- Carries a robot joint's output from its gear into the next body's socket.
- Datum: the gear's output face, positive away from the gear.
- Gear: output ring 85 mm across, reaching back from the datum; twelve M4 screws on a 77 mm circle from 0°, 3 mm pin at 15°. An O-ring, 66 mm bore, lies in its face.
- Socket: end face at 1 mm, ledge at 20.5 mm, bore 107 mm, narrowing to 106 mm over the last 2.8 mm. Twelve radial M5 screws at 11 mm, from 15°; 4 mm pin at radius 48.5, 0°.
- Output seal: runs on a pressed sleeve, 100 mm outside and 0.3 mm thick, from 0 to −5 mm.
- Centre: a bonded cable tube, 24.5 mm diameter, and a 42 mm thrust washer seated at 7.1 mm.
- Lead bracket on the outer end: two M3 screws, 15 mm from the axis toward 180°, 10 mm apart.
- 204 N m peak, in torsion or bending; wash water outside.
- 800 a year.

Everything here is round about one axis, so it is turned, then drilled. At 204 N m each of the twelve M4 screws answers for 204 / 0.0385 / 12 = 440 N. I use 7075-T6 for the strength of the M5 threads, which are cut straight into the flange.

A skirt reaches back over the gear's 85 mm ring for 5.5 mm and centres the flange on it. The same skirt carries the seal's sleeve outside, so seal and fixing share one length. The M4 heads sink into 13.5 mm deep counterbores and leave 7 mm of metal under them.

The spigot measures 106.97 mm, for a close sliding fit. Its nose is 1 mm smaller and has a 2 mm wide O-ring groove near the tip. The M5 threads lie on the wet side of that ring, so they are blind. They stand between the M4 screws, where there is depth for them.

The part in build123d (millimetres):

```python
"""Large output flange. z runs toward the gear, whose output face, the brief's datum, lies at z = 0.5."""

import math
from dataclasses import dataclass
from build123d import *

GAP = 0.5  # running gap between a housing and what it turns
WIDE_SLIP = 0.1  # play of the thrust washer in its pocket, on the diameter
SPIGOT_PLAY = 0.03  # H7/g6, which the radial screws close with a small part of their preload
LEAD = 0.5  # lead-in chamfer
SEAM_SLANT = 20  # of the cap's seam
RING_LIP = 1.5
RING_GROOVE = 0.6
CORD_DEPTH = 1.2
CORD_WIDTH = 2
CORD_LAND = 0.7
SEAL_STEP, SEAL_LENGTH, SEAL_RAMP = 0.5, 2.8, 15  # the O-ring's bore is narrower than the socket, so the ring passes the screw holes untouched
SLEEVE_WALL, SLEEVE_PRESS, SKIRT_FOOT, SKIRT_LEAD = 0.3, 0.08, -0.8, 0.6  # the output seal's track, on the flange's skirt
BEARING_WIDTH = 7
MOTOR_FLOOR = 9
OUTPUT_PIN = (3, 10)
TRACK_RELIEF, KEY_SUNK = 0.05, 0.6  # the front bearing passes over the seal's track; share of the cam's key that lies in the shaft
CLIP_GROOVE = (0.6, 0.35)
WASHER_THICK = 1
CUP_WALL = 2
CUP_FLOOR = 5
CUP_PILOT = 5
THIN_BEARING_FLOAT = 0.5
MOTOR_RING_HUB = 4
TRACK_THICK = 1.8
READ_GAP = 0.6
HUB_CLAMP = 3.5
HUB_LIP = 0.6
SPACER = 5
BOARD = 1.6
TUBE_LEAD_ANGLE = 120
MOTOR_LEAD_ANGLE = 240
ENCODER_LEAD_ANGLE = 30
BRAKE_SOCKET_ANGLE = 330
CAP_BOSS_DROP = 12.4
CAP_BOSS_FLOOR = 2.4
LIMITER_SHANK = (4.5, 2.5)
BRACKET_HOLES = (15, 5)
BRACKET_SCREW = (3, 6)
BRACKET_TAP = 5.7
LUG_SCREWS = 6
PITCH = {2: 0.4, 2.5: 0.45, 3: 0.5, 4: 0.7, 5: 0.8, 6: 1}
CLEARANCE = {2: 2.4, 2.5: 2.9, 3: 3.4, 4: 4.5, 5: 5.5, 8: 9}
CAP_HEAD = {2: 3.8, 3: 5.5, 4: 7}  # ISO 4762
SUNK_BELOW = 0.4  # countersunk heads lie this far under the ring
JOINT_TABLE = dict(
    name=("Large", "Middle", "Small"),
    # outside: z runs from the housing's output face to its cap, x along the branch
    radius=(60, 48, 39), front=(67, 63, 57), rear=(93, 77, 73), branch=(88, 79, 66), blend=(7, 8, 8),
    seam=(41, 33, 27), wall=(4.5, 4, 4), ring_width=(17, 14, 10),
    crown=(6, 5, 4.5), cap_corner=(7, 11, 8),
    cap_top_r=(58, 45.5, 37), cap_wall=(2.5, 2.4, 2.2), disc_r=(44, 32, 26.5), dish_r=(27, 19, 15), cap_screw_r=(51, 41, 32),
    # angle of each cap screw and the length of the pillar under it
    pillars=(((45, 30), (135, 60), (225, 60), (315, 30)), ((60, 30), (180, 50), (300, 30)), ((60, 35), (180, 50), (300, 35))),
    # spigot and socket between modules
    socket_r=(53.5, 42.5, 34), socket_depth=(19.5, 16.5, 13.5), spigot_wall=(14, 12.5, 10), ledge_r=(43, 33.5, 26.5),
    radial_screw=((5, 12), (4, 10), (3, 8)), key_pin=((4, 10), (3, 10), (2.5, 8)), key_r=(48.5, 38, 30.3),
    # hat-type strain wave gear with crossed roller bearing
    gear_size=(25, 20, 14), gear_d=(110, 90, 70), spline_d=(85, 70, 50), flex_d=(62.5, 51, 36.5), race_r=(45, 36.5, 27),
    z_bearing=(10.5, 9.5, 8.5), spline_width=(10, 8, 6.5), bearing_width=(20, 17, 14.5), hat_thick=(3, 3, 2.5),
    gear_cord=(1, 0.8, 0.6), spline_o_ring=(66, 53, 37.5), rim_o_ring=(93, 76, 57),
    gear_screw=((4, 40), (3, 35), (3, 30)), gear_screw_r=(51, 42, 32), gear_count=(12, 12, 8),
    output_screw=((4, 25), (3, 20), (3, 16)), output_screw_r=(38.5, 31, 22), output_count=(12, 12, 8),
    flange_thick=(7, 6, 5), seal_bore=(100, 80, 62), seal_width=(5, 5, 4), shoulder_thick=(11, 9, 8),
    # motor, shaft and tube
    stator_d=(85, 68, 50), stator_bore=(54, 44, 33), rotor_bore=(42, 34, 24), motor_length=(38, 26, 22), end_turns=(6, 5, 4.5),
    carrier_wall=(2.5, 2, 2), carrier_flange=(4, 4, 3.5), ball_bearing=((35, 47), (30, 42), (20, 32)),
    shaft_bore=(26.5, 21.5, 15), cam_bore=(30, 25, 18), hub_bore=(33, 28, 19), ring_bore=(31, 26, 17.5), tube_d=(25, 20, 14), tube_bore=(22, 17, 11),
    preload=(130, 120, 90), cam_key=((3, 8), (3, 8), (2, 6)), grease_seal_d=(42, 37, 28),
    v_ring=((4, 6, 7.5), (4, 6, 7.5), (3, 4.5, 5.5)), washer=((25, 42), (20, 35), (15, 28)),  # section, fitted and free width; bore and outside
    plate_screw=((2.5, 6), (2, 6), (2, 5)),
    # brake, encoder cup, boards and leads
    brake_d=(80, 66, 48), brake_length=(16, 13, 12), brake_screw=(20, 16, 12), brake_disc_r=(26, 24, 17),
    encoder_bearing=((30, 37), (25, 32), (17, 23)), cup_screw=(35, 30, 30),
    spacer_r=(30, 30, 21.5), board_r=(42, 36, 28), board_hole_r=(9, 9, 7), board=("Shoulder", "Arm", "Wrist"), fittings=("Arm", "Arm", "Wrist"),
    pad=((36, 12), (36, 12), (26, 8)), pad_r=(28.5, 23, 19),
    # radii of the board's sockets: power and control at the branch, the same at the tube, motor, and encoder and brake; no pin stands over the encoder hub
    branch_sockets=((20, 30), (14, 24), (11, 16.8)), tube_sockets=((27, 19.5), (22, 15), (22, 15)), motor_socket_r=(19.5, 14, 12), signal_socket_r=(33, 26, 20.5),
    motor_lead_r=(37, 28.5, 21), motor_lead_hole=(7.5, 7.5, 5), riser_r=(50.5, 41, 31.8),
    power_d=(2, 2, 1.6), motor_wire_d=(2, 2, 1.4), signal_d=(2, 2, 1.6), coil_turns=(3, 3, 2.5),
    # ratings: at the joint in N m (the gear's limits for average and for repeated peak torque), peak of the motor and hold of the brake in N m, peak current in A rms
    rated=(140, 64, 14), peak=(204, 107, 36), motor_torque=(2.7, 1.5, 0.5), brake_torque=(2.4, 1.1, 0.3), amps=(21, 12, 6),
)


class Joint:
    """One size of joint module: a column of the table, and the stations along its axis that follow from it."""

    def __init__(j, column):
        for key, row in JOINT_TABLE.items():
            setattr(j, key, row[column])
        j.length = j.front + j.rear
        j.branch_r = j.radius - 1
        j.groove_r = j.branch_r - RING_GROOVE
        j.spigot_r = j.socket_r - SPIGOT_PLAY / 2
        j.seal_r = j.socket_r - SEAL_STEP
        j.gear_r = j.gear_d / 2
        j.hat_r = j.race_r + 1  # bore of the flexspline's rim
        j.carrier_r = j.stator_d / 2 + j.carrier_wall
        j.cup_bore_r = j.carrier_r - CUP_WALL
        j.z_spline = j.z_bearing - j.spline_width
        j.z_flange = j.z_spline - j.flange_thick
        j.z_tip = -GAP - j.socket_depth
        j.z_tube = j.z_tip + LEAD
        j.z_skirt = j.seal_width + 1
        j.z_cam = j.z_spline + 0.5
        j.z_v_ring = j.z_cam - CLIP_GROOVE[0]
        j.z_washer = j.z_v_ring - j.v_ring[1]
        j.z_pocket = j.z_washer - WASHER_THICK
        j.z_nose = j.z_washer + 1
        j.z_key = j.z_bearing + 1 + j.cam_key[1] / 2
        j.track_r = (j.ball_bearing[0] - TRACK_RELIEF) / 2
        j.keyway_r = j.track_r - KEY_SUNK * j.cam_key[0]
        j.clip_r = j.cam_bore / 2 - CLIP_GROOVE[1]
        j.radial_count = j.output_count  # the radial screws stand between the output screws
        j.output_angles, j.output_pin_angle = [k * 360 / j.output_count for k in range(j.output_count)], 180 / j.output_count
        j.z_hat = j.z_bearing + j.bearing_width
        j.z_plate = j.z_hat + j.hat_thick
        j.z_carrier = j.z_plate + j.hat_thick
        j.z_seat = j.z_carrier + j.carrier_flange
        j.z_shoulder = j.z_seat + j.shoulder_thick
        j.z_front_bearing = j.z_plate + 1
        j.z_motor = j.z_front_bearing + BEARING_WIDTH + 1
        j.z_stack = (j.z_motor + j.end_turns, j.z_motor + j.motor_length - j.end_turns)
        j.z_rear_bearing = j.z_motor + j.motor_length + 1.5
        j.z_brake = j.z_rear_bearing + MOTOR_FLOOR
        j.z_brake_top = j.z_brake + j.brake_length
        j.z_motor_ring = j.z_brake_top + 0.4
        j.z_shaft_end = j.z_motor_ring + MOTOR_RING_HUB
        j.z_hub = j.z_shaft_end + 0.6
        j.z_track = j.z_hub + TRACK_THICK
        j.z_reader = j.z_track + READ_GAP
        j.z_cup = j.z_brake - CUP_PILOT
        j.z_cup_pin = j.z_cup + CUP_PILOT / 2
        j.z_cup_floor = j.z_reader + BOARD
        j.z_cup_top = j.z_cup_floor + CUP_FLOOR
        j.z_encoder_bearing = j.z_cup_floor + THIN_BEARING_FLOAT
        j.z_hub_top = j.z_cup_top + HUB_CLAMP
        j.z_tube_end = j.z_hub_top - HUB_LIP
        j.z_board = j.z_cup_top + SPACER
        j.z_board_top = j.z_board + BOARD
        j.z_cap_boss = j.length - CAP_BOSS_DROP
        j.z_pillar = j.z_cap_boss + CAP_BOSS_FLOOR - LIMITER_SHANK[1]
        j.ring_seat_r = j.ring_bore / 2  # of both encoder rings
        j.lug_leads = j.ledge_r - LUG_SCREWS - BRACKET_HOLES[0]  # how far off a link's axis the leads leave it, toward the cap
        j.reader_r = j.ring_seat_r + 9
        j.reader_screw_r = j.cup_bore_r - 3
        j.offset = j.branch + GAP + j.front  # from a branch's housing to the housing whose output it holds
        j.seam_plane = Plane((0, 0, j.front + j.seam), x_dir=way(SEAM_SLANT), z_dir=way(SEAM_SLANT + 90))
        j.socket_plane = Plane((j.branch, 0, j.front), x_dir=(0, 0, 1), z_dir=(1, 0, 0))
        j.motor_rise_r, j.signal_rise_r = j.carrier_r + 2.5, j.carrier_r + 3.5
        j.plugs = dict(branch="Arm bus", tube=f"{j.fittings} bus", motor="Motor", encoder="Signal", brake="Signal", branch_control="Control", tube_control="Control")
        # the board's sockets: radius and angle
        j.sockets = dict(branch=(j.branch_sockets[0], 0), tube=(j.tube_sockets[0], TUBE_LEAD_ANGLE), motor=(j.motor_socket_r, MOTOR_LEAD_ANGLE),
                         encoder=(j.signal_socket_r, ENCODER_LEAD_ANGLE), brake=(j.signal_socket_r, BRAKE_SOCKET_ANGLE),
                         branch_control=(j.branch_sockets[1], 0), tube_control=(j.tube_sockets[1], TUBE_LEAD_ANGLE))


def way(angle):
    """A direction in the xz plane, from +x toward +z."""
    return Vector(math.cos(math.radians(angle)), 0, math.sin(math.radians(angle)))


LARGE = Joint(0)


def chamfered(points):
    """Outline points (r, z); a third number breaks that corner by so much."""
    out = []
    for k, p in enumerate(points):
        if len(p) == 2:
            out.append(p)
            continue
        for q in (points[k - 1], points[(k + 1) % len(points)]):
            share = p[2] / math.dist(p[:2], q[:2])
            out.append((p[0] + (q[0] - p[0]) * share, p[1] + (q[1] - p[1]) * share))
    return out


def turn(points, on=Plane.XY, mode=Mode.ADD):
    """Revolves an outline (r, z) about the z axis of a plane."""
    with BuildSketch(Plane(on.origin, x_dir=on.x_dir, z_dir=-on.y_dir)) as outline:
        with BuildLine():
            Polyline(*chamfered(points), close=True)
        make_face()
    revolve(outline.sketch, Axis(on.origin, on.z_dir), mode=mode)


def annulus(r0, r1, z0, z1, edge=0):
    return [(r, z, edge) if edge and r else (r, z) for r, z in ((r0, z0), (r1, z0), (r1, z1), (r0, z1))]


def around(r, angle, z=0):
    return Vector(r * math.cos(math.radians(angle)), r * math.sin(math.radians(angle)), z)


def spaced(count):
    """Even angles that leave 0 degrees free for a pin."""
    return [(k + 0.5) * 360 / count for k in range(count)]


def axial(r, angles, z, facing=1, on=Plane.XY):
    """Places on a circle, in a face that looks along +z or -z."""
    return [on.location * Plane(around(r, a, z), x_dir=around(1, a), z_dir=(0, 0, facing)).location for a in angles]


def radial(r, angles, z, on=Plane.XY):
    """Places round a cylinder, looking outward."""
    return [on.location * Plane(around(r, a, z), x_dir=(0, 0, 1), z_dir=around(1, a)).location for a in angles]


@dataclass
class Holes:
    """Like holes, each along -z of its place. kind: drill, tap, ream, or seat (flat-bottomed); sink: diameter of a countersink."""
    places: list
    kind: str
    d: float
    depth: float
    blind: bool = False
    sink: float = 0
    pitch: float = 0

    @property
    def lead(h):
        return h.pitch or PITCH[h.d]

    @property
    def drill_d(h):
        return h.d - (h.lead if h.kind == "tap" else 0.1 if h.kind == "ream" else 0)

    @property
    def drill_depth(h):
        return h.depth + h.blind * (2 * h.lead if h.kind == "tap" else 0.5 if h.kind == "ream" else 0)


def drill(*patterns):
    for h in patterns:
        r, above = h.d / 2, 16 if h.kind == "seat" else 0.3
        with BuildPart(mode=Mode.PRIVATE) as tool:
            mouth = [(h.sink / 2 + above, above), (r, r - h.sink / 2)] if h.sink else [(r, above)]
            tip = [(h.drill_d / 2, -h.depth), (h.drill_d / 2, -h.drill_depth), (0, -h.drill_depth - 0.3 * h.drill_d)] if h.blind else [(0, -h.depth)]
            turn(list(dict.fromkeys([(0, above), *mouth, (r, -h.depth), *tip])))
        add([place * tool.part for place in h.places], mode=Mode.SUBTRACT)


def radial_z(j):
    """Of the radial screws, from a socket's end face."""
    return -RING_LIP - j.ring_width / 2


def seal_ramp(bore_r, z):
    """The ramp that leads an O-ring into its bore, or the like step of a spigot, from its foot at z."""
    return [(bore_r - SEAL_STEP, z), (bore_r, z + SEAL_STEP / math.tan(math.radians(SEAL_RAMP)))]


def spigot_tip(j, z):
    """Outline of a spigot's tip at z, from its face outward: the nose and its ramp."""
    return [(j.spigot_r - SEAL_STEP, z, 0.3), *seal_ramp(j.spigot_r, z + SEAL_LENGTH + 0.3)]


def cord_groove(j):
    """Root and walls of the O-ring's groove, from the end face of the socket that takes the spigot."""
    return j.seal_r - CORD_DEPTH, CORD_LAND - j.socket_depth, CORD_LAND + CORD_WIDTH - j.socket_depth


def cut_cord_groove(j, on):
    root, z0, z1 = cord_groove(j)
    turn(annulus(root, j.socket_r, z0, z1), on, Mode.SUBTRACT)


def key_grip(j):
    return round(0.6 * j.key_pin[1])


def spigot_holes(j, on):
    """on: the end face of the socket that takes the spigot. The threads lie on the wet side of the O-ring, so they are blind."""
    m, length = j.radial_screw
    engaged = length - (j.groove_r - SUNK_BELOW - j.spigot_r)
    return [Holes(radial(j.spigot_r, spaced(j.radial_count), radial_z(j), on), "tap", m, round(engaged + 1.6 * PITCH[m], 1), blind=True),
            Holes(axial(j.key_r, [0], -j.socket_depth, -1, on), "ream", j.key_pin[0], key_grip(j), blind=True)]


def bracket_screws(at, z=0):
    return [at * Pos(BRACKET_HOLES[0], side * BRACKET_HOLES[1], z) for side in (-1, 1)]


def bracket_holes(at):
    return Holes(bracket_screws(at), "tap", BRACKET_SCREW[0], BRACKET_TAP, blind=True)


def flange_bracket(j):
    """Where the lead bracket stands on an output flange: across the tube's mouth, its foot away from the clocking pin."""
    return axial(0, [180], j.z_tip, -1)[0]


def tube_seat_r(j):
    return j.tube_d / 2 - 0.25


def output_flange_outline(j):
    """The land between relief and screws bears on the circular spline's O-ring."""
    skirt, hub, pocket = (j.seal_bore + SLEEVE_PRESS) / 2 - SLEEVE_WALL, tube_seat_r(j), (j.washer[1] + WIDE_SLIP) / 2
    pilot, relief = j.spline_d / 2, j.flex_d / 2 + 0.2
    return [(hub, j.z_tip, LEAD), *spigot_tip(j, j.z_tip),
            (j.spigot_r, SKIRT_FOOT, 0.3), (skirt, SKIRT_FOOT), (skirt, j.z_skirt, SKIRT_LEAD), (pilot, j.z_skirt, LEAD), (pilot, j.z_spline),
            (relief, j.z_spline), (relief, j.z_spline - 1), (pocket, j.z_spline - 1, LEAD), (pocket, j.z_pocket), (hub, j.z_pocket, 0.1)]


def output_flange_holes(j):
    m = j.output_screw[0]
    return [Holes(axial(j.output_screw_r, j.output_angles, j.z_tip, -1), "seat", CAP_HEAD[m] + 0.5, j.z_flange - j.z_tip),
            Holes(axial(j.output_screw_r, j.output_angles, j.z_flange, -1), "drill", CLEARANCE[m], j.flange_thick + 0.1),
            Holes(axial(j.output_screw_r, [j.output_pin_angle], j.z_spline), "ream", OUTPUT_PIN[0], OUTPUT_PIN[1] / 2, blind=True),
            *spigot_holes(j, Plane.XY.offset(-GAP)), bracket_holes(flange_bracket(j))]


j = LARGE

with BuildPart() as part:
    turn(output_flange_outline(j))
    cut_cord_groove(j, Plane.XY.offset(-GAP))
    drill(*output_flange_holes(j))

result = part.part
```
